Wires rise through the hollow base joint of a robot, and a fixed tube must keep the joint's grease away from them while a 48 × 62 × 8 mm lip seal in the turning part runs on it at up to 35 rpm. From the underside of the base's deck as datum, the tube passes up through a 48.1 mm bore ringed by an O-ring groove 53.6 mm across, then through a gear with a 51 mm bore, and meets the seal between 120 and 128 mm; the deck has three M4 threads on a 64 mm circle, and a plastic liner of 39.7 mm, whose 76 mm flange takes two M4 screws on the same circle, is pushed in from below and fixed to the tube. It is fitted from below, through a seal that is already in place, and 1,500 are made a year.

A seal lip wears a soft or rough shaft, so the tube is C45, turned from hollow bar, with the lip's track hardened and the shank ground.

Seal and liner settle the diameters: 48 mm outside and 40 mm inside, which leaves a 4 mm wall and 1.5 mm of air to the gear. The tube is 140 mm long with its flange and ends 8 mm above the seal. Its last 5 mm taper to 44.5 mm, because the tube enters the seal blind from below and a square edge would cut the lip.

The 76 mm flange covers the O-ring groove and is 4 mm thick. Three clearance holes take the screws into the deck. Two M4 threads between them, at right angles to the first hole, hold the liner, so it can be changed without disturbing the sealed joint. Both ends of the bore are chamfered for the liner.

The model, in build123d:

```python
"""J1 cable tube, flange down. z = 0 is the flange's lower face, 4 mm below the deck's underside; DECK_BOSS_UNDER and J1_TUBE_AT count from the base's foot."""

import math
from collections import namedtuple
from build123d import *

def sin(degrees):
    return math.sin(math.radians(degrees))


def cos(degrees):
    return math.cos(math.radians(degrees))


def tan(degrees):
    return math.tan(math.radians(degrees))


def polar(radius, angle, centre=(0, 0)):
    return centre[0] + radius * cos(angle), centre[1] + radius * sin(angle)


def circle_of(count, diameter, start=0, centre=(0, 0)):
    return [polar(diameter / 2, start + 360 * k / count, centre) for k in range(count)]


def on_z(z, spots):
    return [Vector(x, y, z) for x, y in spots]


def point(frame, *xyz):
    return (frame * Location(Vector(*xyz))).position


def heading(frame, *xyz):
    return point(frame, *xyz) - frame.position


def stepped(start, *steps, bore=False, lead=0.4):
    """(diameter, z) points of a shaft or bore from (diameter, z where it ends) steps, with a lead-in on each outer corner."""
    way = 1 if bore else -1
    beside = [None, *(d for d, _ in steps), None]
    points, z0 = [], start
    for k, (d, z1) in enumerate(steps):
        before, after = (other is None or (other - d) * way > 2 * lead for other in (beside[k], beside[k + 2]))
        points += [(d + 2 * way * lead, z0), (d, z0 + lead)] if before else [(d, z0)]
        points += [(d, z1 - lead), (d + 2 * way * lead, z1)] if after else [(d, z1)]
        z0 = z1
    return points


Z = Vector(0, 0, 1)
HOME = Location()
Thread = namedtuple("Thread", "pitch core clear head key flats hex_high")  # ISO 261, 273, 4762, 4017
METRIC = {3: Thread(0.5, 2.5, 3.4, 5.5, 2.5, 5.5, 2), 4: Thread(0.7, 3.3, 4.5, 7, 3, 7, 2.8), 5: Thread(0.8, 4.2, 5.5, 8.5, 4, 8, 3.5),
          6: Thread(1, 5, 6.6, 10, 5, 10, 4), 8: Thread(1.25, 6.8, 9, 13, 6, 13, 5.3), 10: Thread(1.5, 8.5, 11, 16, 8, 16, 6.4),
          12: Thread(1.75, 10.2, 13.5, 18, 10, 18, 7.5), 14: Thread(2, 12, 15.5, 21, 12, 21, 8.8), 16: Thread(2, 14, 18, 24, 14, 24, 10)}


class Screws(namedtuple("Screws", "points way size length grip through kind lock washer", defaults=(0, 0, "Screw", "thread lock", 0))):
    """Screws that enter their thread at points, heads toward way, clamping a grip with its washer; through: the wall, if the hole passes it."""

    def seen_from(self, frame):
        back = frame.inverse()
        return self._replace(points=[point(back, p) for p in self.points], way=heading(back, self.way))

    @property
    def name(self):
        locked = self.lock and (0 < self.grip < self.size or self.kind in ("Set screw", "Grease plug"))
        return f"{self.kind} M{self.size}x{self.length}" + (f", {self.lock}" if locked else "")

    def spots(self, frame=HOME):
        return [(p.X, p.Y) for p in self.seen_from(frame).points]

    @property
    def thread_depth(self):
        return self.through or math.ceil(self.length - self.grip + 2 * METRIC[self.size].pitch)

    @property
    def drill_depth(self):
        return self.through or self.thread_depth + 2 * METRIC[self.size].pitch


DECK_BOSS_UNDER = 38
J1_TUBE_LONG, J1_TUBE_FLANGE, J1_TUBE_BORE, SEAL_LEAD = 140, 76, 40, (44.5, 5)  # lead-in for the lip, DIN 3760
J1_TUBE = ([*stepped(0, (J1_TUBE_FLANGE, 4), (48, J1_TUBE_LONG))[:-2], (48, J1_TUBE_LONG - SEAL_LEAD[1]), (SEAL_LEAD[0], J1_TUBE_LONG)],
           stepped(0, (J1_TUBE_BORE, J1_TUBE_LONG), bore=True, lead=1))
J1_TUBE_AT = Pos(0, 0, DECK_BOSS_UNDER - 4)
J1_TUBE_CIRCLE = 64
LINER_FLANGE = 4.5
J1_TUBE_SCREWS = Screws(on_z(DECK_BOSS_UNDER, circle_of(3, J1_TUBE_CIRCLE)), -Z, 4, 12, 4)
J1_LINER_SCREWS = Screws([point(J1_TUBE_AT, *spot) for spot in circle_of(2, J1_TUBE_CIRCLE, 90)], -Z, 4, 8, LINER_FLANGE, J1_TUBE_SCREWS.grip)
CUT = Mode.SUBTRACT


def outline(corners):
    """A face inside corners (u, v), or (u, v, radius) where they are rounded."""
    spots, turns = [Vector(c[0], c[1]) for c in corners], []
    for k, corner in enumerate(corners):
        here = spots[k]
        if len(corner) < 3 or not corner[2]:
            turns.append([here])
            continue
        back, on = (spots[k - 1] - here).normalized(), (spots[(k + 1) % len(spots)] - here).normalized()
        half, radius = back.get_angle(on) / 2, corner[2]
        turns.append([here + back * radius / tan(half), here + (back + on).normalized() * (radius / sin(half) - radius), here + on * radius / tan(half)])
    edges = []
    for turn, following in zip(turns, turns[1:] + turns[:1]):
        if len(turn) == 3:
            edges.append(Edge.make_three_point_arc(*turn))
        if (following[0] - turn[-1]).length > 1e-6:
            edges.append(Edge.make_line(turn[-1], following[0]))
    face = Face(Wire(edges))
    return face if face.normal_at().Z > 0 else outline(corners[::-1])


def spun(corners, at=HOME, mode=Mode.ADD):
    """Revolves (radius, z) corners about the z of a place."""
    revolve(at * (Plane.XZ * outline(corners)), Axis(at.position, heading(at, Z)), mode=mode)


def turned(outside, bore=(), at=HOME, mode=Mode.ADD):
    inside = bore or [(0, outside[0][1]), (0, outside[-1][1])]
    spun([(d / 2, z) for d, z in [*outside, *inside[::-1]]], at, mode)


def rods(points, way, d, length, mode=Mode.ADD):
    add([Solid.make_cylinder(d / 2, length, Plane(p, z_dir=way)) for p in points], mode=mode)


def tap(*patterns, at=HOME):
    for screws in (pattern.seen_from(at) for pattern in patterns):
        rods(screws.points, -screws.way, screws.size, screws.thread_depth, CUT)
        if not screws.through:
            rods(screws.points, -screws.way, METRIC[screws.size].core, screws.drill_depth, CUT)


def clear(*patterns, at=HOME):
    for screws in (pattern.seen_from(at) for pattern in patterns):
        rods(screws.points, screws.way, METRIC[screws.size].clear, screws.grip, CUT)


with BuildPart() as tube:
    turned(*J1_TUBE)
    clear(J1_TUBE_SCREWS, at=J1_TUBE_AT)
    tap(J1_LINER_SCREWS, at=J1_TUBE_AT)

result = tube.part
```
